This is the rear half of a robot's hand-held operator panel, about 1.5 kg complete, which hangs on a cabinet door and is lifted off for use; 20 a year. The front half is 320 × 260 mm with 20 mm corners and a lip that enters the rear half by 3 mm, and is held by 2.9 mm tapping screws from behind, 9.5 long, at (±146, ±116) from the centre; its stop button reaches 20 mm behind the joint. The door has two studs at (±80, 70), each with an 8 mm neck 3.5 mm long and a 14 mm head, and a cable gland with a 12 mm thread enters the lower edge at x = 110, 17 mm from the door.

Twenty shells a year don't pay for a mould, so this one is printed in PA12 powder and painted. Printing also allows bosses, keyholes and side openings without any draft.

The shell is 30 mm deep with 3 mm walls. That leaves 27 mm inside, 7 more than the stop button needs. Four 12 mm bosses run the full depth. The screw heads sink into them from behind and bear on a web 2.5 mm thick at the joint, so short screws reach the front half.

The panel hangs by two keyholes: a 15 mm hole passes the stud's head, and almost 16 mm higher an 8.5 mm seat takes its neck. The way between is 7.3 mm wide, narrower than the 8 mm neck, so the stud has to snap through and the panel can't bounce off. A thin slot on each side of the keyhole lets the wall spring for this. Shallow flutes run along both sides of the shell.

The part in FreeCAD (millimetres):

```python
"""Pendant back."""

import FreeCAD as App
import Part
from FreeCAD import Vector


class PENDANT:
    w, h, corner, back, wall = 320, 260, 20, 30, 3
    hooks, hook_z, lift = 160, 70, 16


class PENDANT_FLUTES:  # on each side
    count, pitch, d, deep, high = 4, 55, 12, 1.5, 18


def pos(x, y, z=0):
    return App.Placement(Vector(x, y, z), App.Rotation())


FLIP = App.Placement(Vector(), App.Rotation(Vector(1, 0, 0), 180))
FROM_Y = App.Placement(Vector(), App.Rotation(Vector(1, 0, 0), 90))
CLEARANCE = {2.5: 2.9, 3: 3.4, 4: 4.5, 5: 5.5, 6: 6.6, 8: 9, 10: 11}
CORNERS = [(1, 1), (-1, 1), (-1, -1), (1, -1)]


def rod(d, z0, z1, at):
    return Part.makeCylinder(d / 2, z1 - z0, Vector(0, 0, z0)).transformed(at.toMatrix())


def drill(places, d, depth):
    """Holes that go down from their places."""
    return [rod(d, -depth, 0, at) for at in places]


def counterbore(places, m, depth, above):
    """Holes for cap screws whose heads bear at the places."""
    heads = [at * pos(0, 0, above) for at in places]
    return drill(places, CLEARANCE[m], depth) + drill(heads, {3: 6, 4: 8, 5: 10, 6: 11}[m], above)


def slot(x, y, w, h, depth):
    return Part.makeBox(w, h, depth, Vector(x - w / 2, y - h / 2, 0))


HOOKS = [pos(sx * PENDANT.hooks / 2, PENDANT.hook_z) for sx in (-1, 1)]
PENDANT_SCREWS = [pos(sx * (PENDANT.w / 2 - 14), sy * (PENDANT.h / 2 - 14), PENDANT.back) for sx, sy in CORNERS]


def pendant_block(inset, z0, z1):
    x, y = PENDANT.w / 2 - inset, PENDANT.h / 2 - inset
    box = Part.makeBox(2 * x, 2 * y, z1 - z0, Vector(-x, -y, z0))
    return box.makeFillet(PENDANT.corner - inset, [e for e in box.Edges if e.BoundBox.ZLength > 1])


PENDANT_GLAND = pos(110, -PENDANT.h / 2, 17) * FROM_Y

p, f = PENDANT, PENDANT_FLUTES

shell = pendant_block(0, 0, p.back)
shell = shell.makeFillet(5, [e for e in shell.Edges if e.CenterOfMass.z < 0.01])
shell = shell.cut(pendant_block(p.wall, p.wall, p.back))
shell = shell.multiFuse([rod(12, p.wall - p.back, 0, at) for at in PENDANT_SCREWS]).removeSplitter()

shell = shell.cut(counterbore([at * FLIP * pos(0, 0, 2.5) for at in PENDANT_SCREWS], 3, 2.5, p.back))

keyholes = drill([at * pos(0, -p.lift, p.wall) for at in HOOKS], 15, p.wall)
keyholes += drill([at * pos(0, -0.25, p.wall) for at in HOOKS], 8.5, p.wall)
for at in HOOKS:
    x, y = at.Base.x, at.Base.y
    keyholes.append(slot(x, y - p.lift / 2 - 0.25, 7.3, p.lift, p.wall))  # the stud snaps through this neck
    for dx in (-6.5, 6.5):
        keyholes.append(slot(x + dx, y, 1, 2 * p.lift, p.wall))
for tool in keyholes:
    shell = shell.cut(tool)

shell = shell.cut(drill([PENDANT_GLAND], 12.3, p.wall))

flutes = []
for sx in (-1, 1):
    for i in range(f.count):
        x = sx * (p.w / 2 + f.d / 2 - f.deep)
        y = (i - (f.count - 1) / 2) * f.pitch
        flutes.append(Part.makeCylinder(f.d / 2, f.high, Vector(x, y, 0)))
shell = shell.cut(flutes)

result = shell.removeSplitter()
Part.show(result)
```
